- A permanent coloured mark in the centre of a steel base plate's top.
- Recess: blind, 16 mm in diameter and 4.5 mm deep from the ground top, with a 0.4 mm chamfer at its mouth.
- The mark's face must stay at least 1 mm below the top, where fixtures are set down.
- Fitted once, by hand tools, and never removed. Coolant and chips must not lift it.
- It carries no load and covers no opening.
- 1,500 a year.

Colour that cannot wear off suggests a coloured moulding, here in PA6-GF30. Since it never comes out, it needs no springs or removal slot, only a firm press fit.

Eight ribs, 0.5 mm wide and 2.3 mm high, stand out to 16.2 mm. In the 16 mm recess each is crushed by 0.1 mm. Narrow ribs give way where a full ring of the same interference would need far more force. The cap itself is 15.7 mm at the rim, with 1 degree of draft, and stays clear of the recess's wall. A 0.3 mm chamfer leads the ribs in.

At 3 mm high it sits on the recess floor with its face 1.5 mm below the top. It is a shallow cup with wall and face both 1.5 mm thick, so it cools evenly and the face stays flat.

The model, in CadQuery:

```python
"""Centre cap, face up. The rim is on z = 0, the recess floor, 4.5 mm below the plate's top."""

from math import radians, tan
import cadquery as cq

CAP_D = 16
LID_TOP, LID_LEAD, LID_PLAY = 1.5, 0.3, 0.3
RIBS, RIB_W, RIB_GRIP = 8, 0.5, 0.2  # and their interference in the seat
CAP_H, CAP_RIB = 3, 2.3  # crush ribs: it is pressed in for good and covers nothing
DRAFT = 1
seat_d = CAP_D
height = CAP_H
wall = LID_TOP
rib_h = CAP_RIB

r, lean = (seat_d - LID_PLAY) / 2, tan(radians(DRAFT))
rib_bars = (
    cq.Workplane("XY")
    .polarArray(seat_d / 2, 180 / RIBS, 360, RIBS)
    .rect(wall, RIB_W)
    .extrude(rib_h)
)
ribs = (
    cq.Workplane("XY")
    .circle((seat_d + RIB_GRIP) / 2)
    .extrude(rib_h)
    .faces("<Z")
    .edges()
    .chamfer(LID_LEAD)
    .intersect(rib_bars)
)
cup = (
    cq.Workplane("XZ")
    .polyline(
        [
            (0, height - LID_TOP),
            (r - wall - (height - LID_TOP) * lean, height - LID_TOP),
            (r - wall, 0),
            (r, 0),
            (r - (height - LID_LEAD) * lean, height - LID_LEAD),
            (r - height * lean - LID_LEAD, height),
            (0, height),
        ]
    )
    .close()
    .revolve(360, (0, 0, 0), (0, 1, 0))
    .union(ribs)
)

result = cup
```
